- Joins the two rails of a camera slider at one end and carries it on a stand. The same piece serves both ends: 600 a year.
- Datum: the track's centre line, the rails' underside, and the block's face toward the carriage.
- Rails: lip edges at ±90 mm; channels open from 11.5 to 52.5 high, with webs at ±108.5 and 1 mm corner radii. Raceways, 6 mm wide, stand up to 2 mm out of the lips at ±98.
- M8 rail screws at height 32, 7.5 and 32.5 mm from the face, reach 18.4 mm in. The rails end at 50 mm.
- Buffer posts: M6 at ±82, height 20. The carriage's own 16 mm buffers strike at ±66, height 35.
- End caps: M3 at ±80, heights 7 and 57, and at ±105.5, heights 16 and 48.
- Stand: 3/8-16 from below, on the centre line. Accessories: 9 mm holes at ±50, heights 17 and 47.
- Loads: 600 N down, 840 N at a stop. Used outdoors and carried by hand.

This block sets the gauge, so I give it tongues that fill the channels and seat on the webs. Their faces are milled to 217 mm across. Chamfers of 1.2 mm keep them off the channels' corner radii, and notches clear the raceways.

It is milled from 7075, which suits the many threads. The M8 ones are 20 mm deep, so the screws get their full 18.4 mm.

The middle needs little more than a strong floor for the stand, so an 80 × 31 mm window opens it and serves as a handle. Above it a bridge 18 mm wide remains, and below it a 15 mm floor for the stand's thread. The block narrows from 50 to 39 mm between the rails, and two pockets from below, 46 mm deep, save more weight. The faces at ±66 and ±82 stay flat for the buffers, with 17 mm of metal in front of the pockets. Other edges that a hand meets are chamfered. The cuts that form the bridge take the rim's chamfer away, and would leave three of its four long edges sharp: both upper ones, and the lower one toward the carriage. The hand carries the slider by them, so they get the same 0.8 mm chamfer as the fourth. The block is anodised.

CAD program (build123d, mm):

```python
"""End block. The face toward the carriage lies at x = 0."""

from math import radians, tan
from build123d import *

UNC38 = 9.525  # 3/8-16 UNC, the tripod and stand thread of ISO 1222
PITCH = {3: 0.5, 4: 0.7, 5: 0.8, 6: 1.0, 8: 1.25, UNC38: 25.4 / 16, 12: 1.0}
TAP_DRILL = {3: 2.5, 4: 3.3, 5: 4.2, 6: 5.0, 8: 6.8, UNC38: 8.0, 12: 11.0}
DRILL_POINT = 140
SIDE_THREAD = 20
CAP_THREAD = 8
DECK_THREAD = 11.6
EDGE = 0.6  # chamfer on the edges that a hand meets
LEAD_IN = 0.3  # chamfer at the mouth of a fitted bore
RAIL_L, RAIL_H, RAIL_W = 900, 64, 26
GAUGE = 180  # clear between the lips
WEB, LIP = 7.5, 11.5
WEB_FILLET = 1
SIDE_SCREW_X = (407.5, 432.5)
ROD_D = 6
ROD_IN = 8
ROD_SUNK = 1
MID = RAIL_H / 2
LIP_Y = GAUGE / 2
OUTER_Y = LIP_Y + RAIL_W
WEB_Y = OUTER_Y - WEB
ROD_Y = LIP_Y + ROD_IN
ROD_Z = (LIP - ROD_SUNK, RAIL_H - LIP + ROD_SUNK)
BLOCK_L, BLOCK_H, BLOCK_WAIST, WAIST_Y, WAIST_R = 50, 62, 39, 60, 8.5
BLOCK_PLAY, TONGUE_PLAY, ROD_NOTCH_W = 0.3, 0.1, 8  # to the lips' edges; to their milled faces, and to the rods that the tongues trap
TONGUE_CHAMFER = WEB_FILLET + 0.2  # clears the channel's corners, so that the tongue's face seats on the web
SADDLE_Y, SADDLE_DEPTH = 37, 5
WINDOW_W, WINDOW_Z, WINDOW_R = 80, (16, 47), 5.5
NOTCH_DEPTH, MOUTH_CHAMFER = 21, 0.8
SOLE_NOTCH_Y, SOLE_NOTCH_W, SOLE_NOTCH_L, SOLE_NOTCH_H, SOLE_NOTCH_R = 60, 18, 10, 1.5, 4.2
STAND_HOLE_X, STAND_HOLE_MOUTH = 12, 12
PORT_Y, PORT_Z, PORT_D, PORT_BORE, PORT_DEPTH = 50, (17, 47), 9, 14.5, 9
HOLLOW_AT, HOLLOW_W, HOLLOW_DEPTH, HOLLOW_R = (27, 71), 20, 46, 6.3  # lightening pockets from below
CAP_SCREWS = ((80, 25), (105.5, 16))  # from the track's middle, and either side of mid height
STOP_AT = (82, 20)
BLOCK_X = RAIL_L / 2 - BLOCK_L
BLOCK_Z = (MID - BLOCK_H / 2, MID + BLOCK_H / 2)
SIDES = (-1, 1)


def point_length(d):
    return d / 2 / tan(radians(DRILL_POINT / 2))


def drill_depth(d, thread):
    """Depth at full diameter of the tap drill under a blind thread."""
    return round(thread + 1.6 * PITCH[d], 1)


CAP_HOLES = [(y, MID + s * z) for y, z in CAP_SCREWS for s in SIDES]


def turned_cut(points):
    """Cuts a body of revolution about Z through points (radius, z)."""
    outline = Wire.make_polygon([(r, 0, z) for r, z in points])
    BasePartObject(Solid.revolve(Face(outline), 360, Axis.Z), mode=Mode.SUBTRACT)


def tapped_hole(d, thread, drilled=None):
    """A blind thread at its major diameter, and the tap drill's hole under it."""
    core, deep = TAP_DRILL[d], drilled or drill_depth(d, thread)
    turned_cut([(0, 1), (d / 2, 1), (d / 2, -thread), (core / 2, -thread), (core / 2, -deep), (0, -deep - point_length(core))])


def lead_in(d, c=LEAD_IN):
    """The chamfer at the mouth of a bore."""
    turned_cut([(0, 0), (d / 2 + c, 0), (d / 2 - c, -2 * c), (0, -2 * c)])


def facing(at, normal):
    return Plane(origin=at, z_dir=normal)


def corners_at(sketch, *points):
    return [sketch.vertices().sort_by_distance((*p, 0))[0] for p in points]


def rim(part, z):
    """The outer edges of the level faces at height z."""
    return [e for f in part.faces().filter_by(Plane.XY) if abs(f.center().Z - z) < 1e-4 for e in f.outer_wire().edges()]


def block_plan(half_width):
    slope_y = WAIST_Y + BLOCK_L - BLOCK_WAIST
    half = [(0, half_width), (BLOCK_L, half_width), (BLOCK_L, slope_y), (BLOCK_WAIST, WAIST_Y)]
    with BuildSketch() as plan:
        Polygon(*[(x, -y) for x, y in half], *half[::-1], align=None)
        fillet(corners_at(plan, (BLOCK_WAIST, WAIST_Y), (BLOCK_WAIST, -WAIST_Y)), WAIST_R)
    return plan.sketch


def block_hollows():
    with BuildSketch() as hollows:
        with Locations(*[(HOLLOW_AT[0], s * HOLLOW_AT[1]) for s in SIDES]):
            RectangleRounded(HOLLOW_W, HOLLOW_W, HOLLOW_R)
    return hollows.sketch


def block_notch():
    """In plan, what is open above the window, before the top bridge."""
    with BuildSketch() as notch:
        RectangleRounded(2 * NOTCH_DEPTH, WINDOW_W, WINDOW_R)
    return notch.sketch


def block_window(height=WINDOW_Z[1] - WINDOW_Z[0], more=0):
    with BuildSketch() as window:
        with Locations((0, WINDOW_Z[0] + height / 2)):
            RectangleRounded(WINDOW_W + 2 * more, height + 2 * more, WINDOW_R + more)
    return window.sketch


def saddle_mouth():
    """The saddle over the bridge, grown by its chamfer and open above the block."""
    foot, floor, rise = SADDLE_Y + MOUTH_CHAMFER * tan(radians(22.5)), BLOCK_Z[1] - SADDLE_DEPTH - MOUTH_CHAMFER, 2 * SADDLE_DEPTH
    with BuildSketch() as mouth:
        Polygon((-foot, floor), (foot, floor), (foot + rise, floor + rise), (-foot - rise, floor + rise), align=None)
    return mouth.sketch


def sole_notch(side):
    with BuildSketch() as notch:
        with Locations((0, side * SOLE_NOTCH_Y)):
            RectangleRounded(2 * SOLE_NOTCH_L, SOLE_NOTCH_W, SOLE_NOTCH_R)
    return notch.sketch


bottom, top = BLOCK_Z
tongue = RAIL_H - 2 * (LIP + TONGUE_PLAY)
with BuildPart() as block:
    with BuildSketch(Plane.XY.offset(bottom)):
        add(block_plan(LIP_Y - BLOCK_PLAY))
    extrude(amount=BLOCK_H)
    chamfer(rim(block, bottom) + rim(block, top), EDGE)
    with BuildSketch(Plane.XY.offset(MID - tongue / 2)):  # tongues in the channels
        add(block_plan(WEB_Y))
    extrude(amount=tongue)
    chamfer([e for e in block.edges().filter_by(Axis.X) if abs(abs(e.center().Y) - WEB_Y) < 1e-4], TONGUE_CHAMFER)
    with BuildSketch(Plane.YZ):
        Polygon((-SADDLE_Y, top - SADDLE_DEPTH), (SADDLE_Y, top - SADDLE_DEPTH), (SADDLE_Y + SADDLE_DEPTH, top), (-SADDLE_Y - SADDLE_DEPTH, top), align=None)
        add(block_window())
        with Locations(*[(s * PORT_Y, z) for s in SIDES for z in PORT_Z]):
            Circle(PORT_D / 2)
        with Locations(*[(s * ROD_Y, z) for s in SIDES for z in ROD_Z]):
            Rectangle(ROD_NOTCH_W, ROD_D + 2 * TONGUE_PLAY)
    extrude(amount=BLOCK_L, mode=Mode.SUBTRACT)
    with BuildSketch(Plane.XY.offset(WINDOW_Z[1] - WINDOW_R)):
        add(block_notch())
    extrude(amount=BLOCK_H, mode=Mode.SUBTRACT)
    for x, way, mouth in ((0, 1, block_window(BLOCK_H, MOUTH_CHAMFER)), (BLOCK_WAIST, -1, block_window(more=MOUTH_CHAMFER)), (BLOCK_WAIST, -1, saddle_mouth())):
        with BuildSketch(Plane.YZ.offset(x)):
            add(mouth)
        extrude(amount=way * MOUTH_CHAMFER, taper=45, mode=Mode.SUBTRACT)
    straight, deep, out = WINDOW_W / 2 - WINDOW_R, MOUTH_CHAMFER / 2 ** 0.5, 2 * MOUTH_CHAMFER
    for z, way in ((WINDOW_Z[1], 1), (top - SADDLE_DEPTH, -1)):  # the bridge's edges toward the carriage; the chamfers run out at its rounded ends
        with BuildSketch(Plane(origin=(NOTCH_DEPTH, 0, z), x_dir=(0, 1, 0), z_dir=(way, 0, -1))):
            Polygon((-straight - out, deep - out), (straight + out, deep - out), (straight, deep), (-straight, deep), align=None)
        extrude(amount=out, both=True, mode=Mode.SUBTRACT)
    for plan, depth in ((block_hollows(), HOLLOW_DEPTH), *[(sole_notch(s), SOLE_NOTCH_H) for s in SIDES]):
        with BuildSketch(Plane.XY.offset(bottom)):
            add(plan)
        extrude(amount=depth, mode=Mode.SUBTRACT)
    with Locations(*[facing((0, s * PORT_Y, z), (-1, 0, 0)) for s in SIDES for z in PORT_Z]):
        Hole(PORT_BORE / 2, PORT_DEPTH)
        lead_in(PORT_BORE, EDGE)
    with Locations(*[facing((BLOCK_WAIST, s * PORT_Y, z), (1, 0, 0)) for s in SIDES for z in PORT_Z]):
        lead_in(PORT_D, EDGE)
    with Locations(*[facing((0, s * STOP_AT[0], STOP_AT[1]), (-1, 0, 0)) for s in SIDES]):  # for the buffer posts; one block serves both ends
        tapped_hole(6, DECK_THREAD)
    with Locations((STAND_HOLE_X, 0, WINDOW_Z[0])):
        CounterSinkHole(UNC38 / 2, STAND_HOLE_MOUTH / 2, WINDOW_Z[0], 90)
    with Locations(*[facing((x - BLOCK_X, s * WEB_Y, MID), (0, s, 0)) for s in SIDES for x in SIDE_SCREW_X]):
        tapped_hole(8, SIDE_THREAD)
    with Locations(*[facing((BLOCK_L, s * y, z), (1, 0, 0)) for s in SIDES for y, z in CAP_HOLES]):
        tapped_hole(3, CAP_THREAD)

result = block.part
```
